- Front cover of a mobile robot, 300 a year; it gets knocked.
- Datum: floor, and the robot's centre; x to its left, y ahead.
- It fits round a steel apron: 870 mm wide, front at y 635, corners cut back 58 mm, top 75 mm high. M4 threads 64 mm high: at x ±270 in front and y 480 on the flanks.
- Bumper top at 51 mm, hood from 188 mm. Side covers join at y 449; their upper walls stand at x +378 and −414.
- A scanner, 88 mm across, hangs at x 366, y 572, down to 136 mm. It looks out between 143 and 188 mm, along front and side. Behind it stands a pillar, from x 360 to 368, with a plate that fills the ledge out to x 410, its top at 143 mm. Both stay on the robot.
- Light bar, 500 × 15 mm, facing forward at y 562, 162 mm high. Its diffuser has a flange, 540 × 28 mm, that is glued in behind the wall.
- Stop buttons (22 mm) on the corners at x ±404, 99 mm high; reset button (19 mm) at x 323, 95 mm high.
- It must come off forwards with scanner and hood in place.

A large, rounded shell at 300 a year suits vacuum forming: 3 mm ABS takes knocks, and the tool is far simpler than an injection mould. Those 3 mm are the wall after forming. The tool's hollow has about 0.55 m² of surface behind a mouth of 0.20 m², so the sheet thins about 2.7 times and must start at about 8 mm. A plug pushes it ahead into the slot's wall, which lies deepest and would else come out thinnest.

The shape is a skirt with a ledge at 143 mm and a wall set back to y 562 above it. That slot gives the scanner its view and shelters the light bar. Beside the scanner the wall stops at x 297, all but a sill 151 mm high. The ledge has a 92 mm opening that runs on at full width to the rear edge, so the cover slides forward past the scanner.

Walls have 1.5° of draft and upright edges are 15 mm round, so the sheet releases and does not thin sharply. A hollow tool forms the outside, and the inside varies. The band on the apron and the light bar's seat are therefore routed.

Four M4 screws hold it, with wider holes on the flanks to take up error.

The model, in build123d:

```python
"""Lower cover. The front faces -y here, so the brief's y has its sign changed; x and height are the brief's."""

import math
from functools import cache
from build123d import *

CLEAR = {3: 3.4, 4: 4.5, 5: 5.5, 6: 6.6, 8: 9}
SIDES = (-1, 1)
HALF_W = 435
HALF_L = 635
CORNER = 58
SPLIT = 449  # side covers meet the end covers here
GAP = 0.5  # each side of a seam
COVER_Z = 52
LEDGE_Z = 143
RIM_Z = 260
ABS_WALL = 3
DRAFT = 1.5
WAIST_Y, WAIST_CORNER, WAIST_TOP = 562, 44, 187.5  # back wall of the scanner slot
WAIST_NEAR, WAIST_FAR = 378, 414  # its distance from the middle on the scanner's side and on the other, as the side covers' upper walls have it
WAIST_END, WAIST_SILL = 297, 151  # the wall ends beside the scanner, all but a low sill
LIGHT_L = 500
LIGHT_H = 15
LIGHT_Z = 162
LIGHT_SEAT, LIGHT_WALL = (550, 29, 8.5), 2.4  # the formed wall varies, so the diffuser's seat is routed
STOP_X, STOP_Z, STOP_HOLE, RESET_X, RESET_Z, RESET_HOLE = 404, 99, 22.25, 323, 95, 19.25
SCANNER = (366, -572)
SCANNER_HOLE = 92
COVER_SCREW_X, COVER_SCREW_Z = 270, 64
COVER_SCREW_Y = 480
COVER_PLAY, COVER_SEAT_Z, COVER_SIDE_HOLE = 0.3, 77, 5.5  # the band that lies on the apron is routed inside, with play at the sides
APRON_TOP = 75
UP = (0, 0, 1)
LOW = (Align.CENTER, Align.CENTER, Align.MIN)
HIGH = (Align.CENTER, Align.CENTER, Align.MAX)


def tan(degrees):
    return math.tan(math.radians(degrees))


def facing(origin, way, across=None):
    """A place whose z points along way."""
    way = Vector(way).normalized()
    level = Vector(UP).cross(way)
    return Plane(origin, x_dir=across or (level if level.length > 0.01 else (1, 0, 0)), z_dir=way).location


def plan(out=0.0, back=SPLIT):
    """Outline of the front end, so far outside the chassis' face, from the robot's right side, at -x, round to its left."""
    w, l, c = HALF_W + out, HALF_L + out, CORNER + out * (2 - math.sqrt(2))
    return [(-w, -back), (-w, c - l), (c - w, -l), (w - c, -l), (w, c - l), (w, -back)]


def upright(sketch):
    return Sketch([f if f.normal_at().Z > 0 else -f for f in sketch.faces()])


def rounded(points, radius):
    """A polygon with round corners; a third number on a point is its own radius."""
    with BuildSketch() as outline:
        Polygon(*[p[:2] for p in points], align=None)
        for p in points:
            if r := p[2] if len(p) > 2 else radius:
                fillet(outline.vertices().sort_by_distance((*p[:2], 0))[0], r)
    return upright(outline.sketch)


def drilled(places, d, depth=None):
    """So deep, or right through."""
    with Locations(*places):
        Cylinder(d / 2, depth or 2 * RIM_Z, align=HIGH if depth else Align.CENTER, mode=Mode.SUBTRACT)


def wall_place(x, y, z, way, foot=APRON_TOP):
    """A place on a drafted wall whose foot passes through x, y."""
    way = Vector(way).normalized()
    return facing(Vector(x, y, z) - way * (z - foot) * tan(DRAFT), way + Vector(0, 0, tan(DRAFT)))


def corner_place(x, z, foot=APRON_TOP):
    (x0, y0), side = plan(ABS_WALL)[3], math.copysign(1, x)
    return wall_place(x, y0 + abs(x) - x0, z, (side, -1, 0), foot)


def front_places(x, z):
    return [wall_place(s * x, -HALF_L - ABS_WALL, z, (0, -1, 0)) for s in SIDES]


COVER_PLACES = front_places(COVER_SCREW_X, COVER_SCREW_Z)
FLANK_PLACES = [wall_place(s * (HALF_W + ABS_WALL), -COVER_SCREW_Y, COVER_SCREW_Z, (s, 0, 0)) for s in SIDES]
STOP_PLACES = [corner_place(s * STOP_X, STOP_Z) for s in SIDES]
RESET_PLACE = front_places(RESET_X, RESET_Z)[1]
LIGHT_PLACE = wall_place(0, LIGHT_WALL - WAIST_Y, LIGHT_Z, (0, -1, 0), LEDGE_Z)  # on the diffuser's seat
SCANNER_CUT = [SCANNER[0] + s * SCANNER_HOLE / 2 for s in SIDES]  # the ledge is open at full width behind the scanner, so the cover slides off past it
LIGHT_SLOT = (LIGHT_L + 0.6, LIGHT_H + 0.6)
FORM_PAST = 20  # the formed sheet runs so far past the trim lines


@cache
def lower_cover_form(inset):
    """The lower cover as a solid: its outside, which the hollow tool forms, or with the wall as inset, its inside."""
    back, foot = SPLIT - 2 * FORM_PAST, COVER_Z - FORM_PAST
    far, near, front, corner = WAIST_FAR - inset, WAIST_NEAR - inset, WAIST_Y - inset, WAIST_CORNER - inset * (2 - math.sqrt(2))
    with BuildPart() as skirt:
        with BuildSketch(Plane.XY.offset(foot)):
            Polygon(*plan(ABS_WALL - inset, back), align=None)
        extrude(amount=LEDGE_Z - inset - foot)
        draft(skirt.faces().filter_by(Axis.Z, reverse=True), Plane.XY.offset(APRON_TOP), DRAFT)
        fillet([e for e in skirt.edges() if foot + 1 < e.center().Z < LEDGE_Z - 10 and e.center().Y < -back - 50], 15 - inset)
        fillet([e for e in skirt.edges().group_by(Axis.Z)[-1] if e.center().Y < -back - 10], 6 - inset)
    with BuildPart() as waist:
        with BuildSketch(Plane.XY.offset(LEDGE_Z - FORM_PAST / 2)):
            Polygon((-far, -back - 16), (-far, corner - front), (corner - far, -front), (near - corner, -front), (near, corner - front), (near, -back - 16), align=None)
        extrude(amount=WAIST_TOP + FORM_PAST - LEDGE_Z)
        draft(waist.faces().filter_by(Axis.Z, reverse=True), Plane.XY.offset(LEDGE_Z), DRAFT)
        fillet([e for e in waist.edges() if LEDGE_Z < e.center().Z < WAIST_TOP and e.center().Y < -back - 50], 15 - inset)
    with BuildPart() as form:
        add([skirt.part, waist.part])
        foot_edges = form.faces().filter_by(Plane.XY).sort_by_distance((0, -WAIST_Y - 30, LEDGE_Z))[0].inner_wires()[0].edges()
        fillet([e for e in foot_edges if e.center().Y < -back - 30], 3.5 + inset)
    return form.part


def scanner_opening():
    with BuildSketch() as opening:
        add(rounded([*[(x, SCANNER[1], 0) for x in SCANNER_CUT], *[(x, FORM_PAST - SPLIT) for x in reversed(SCANNER_CUT)]], 8))
        with Locations(SCANNER):
            Circle(SCANNER_HOLE / 2)
    return opening.sketch


def sill_opening():
    with BuildSketch() as opening:
        with Locations((WAIST_END, 2 - WAIST_Y)):
            RectangleRounded(40, 20, 8, align=(Align.MIN, Align.CENTER))
    return opening.sketch


def cover_seat():
    """The apron's outline, with play at the sides and corners."""
    return rounded([(x + math.copysign(COVER_PLAY, x), y) for x, y in plan(0, SPLIT - 1.5 * FORM_PAST)], 12)


def cover_holes(*screws):
    return [(STOP_PLACES, STOP_HOLE), ([RESET_PLACE], RESET_HOLE), (FLANK_PLACES, COVER_SIDE_HOLE), *[(places, CLEAR[4]) for places in screws]]


FRONT_HOLES = cover_holes(COVER_PLACES)


@cache
def lower_cover_shell():
    with BuildPart() as cover:
        add(lower_cover_form(0))
        with Locations((0, -SPLIT - GAP, COVER_Z)):
            Box(2 * HALF_L, HALF_L, WAIST_TOP - COVER_Z, align=(Align.CENTER, Align.MAX, Align.MIN), mode=Mode.INTERSECT)
        add(lower_cover_form(ABS_WALL), mode=Mode.SUBTRACT)
        with BuildSketch(Plane.XY.offset(COVER_SEAT_Z)):
            add(cover_seat())
        extrude(amount=-COVER_SEAT_Z, mode=Mode.SUBTRACT)
        for z, opening in ((LEDGE_Z - 2 * ABS_WALL, scanner_opening()), (WAIST_SILL, sill_opening())):
            with BuildSketch(Plane.XY.offset(z)):
                add(opening)
            extrude(amount=WAIST_TOP - COVER_Z, mode=Mode.SUBTRACT)
        with BuildSketch(Plane(LIGHT_PLACE)):
            SlotOverall(*LIGHT_SLOT)
        extrude(amount=2 * ABS_WALL, mode=Mode.SUBTRACT)
        with BuildSketch(Plane(LIGHT_PLACE)):
            RectangleRounded(*LIGHT_SEAT)
        extrude(amount=-ABS_WALL, mode=Mode.SUBTRACT)
    return cover.part


def lower_cover(holes, span=(-HALF_L, HALF_L)):
    """The shell with its holes, cut to a span of x."""
    with BuildPart() as cover:
        add(lower_cover_shell())
        for places, d in holes:
            drilled([p * Pos(0, 0, 1) for p in places], d, 2 * ABS_WALL)
        with Locations((sum(span) / 2, -HALF_L, 0)):
            Box(span[1] - span[0], HALF_L, RIM_Z, align=LOW, mode=Mode.INTERSECT)
    return cover.part


@cache
def make_lower_cover():
    return lower_cover(FRONT_HOLES)


result = make_lower_cover()
```
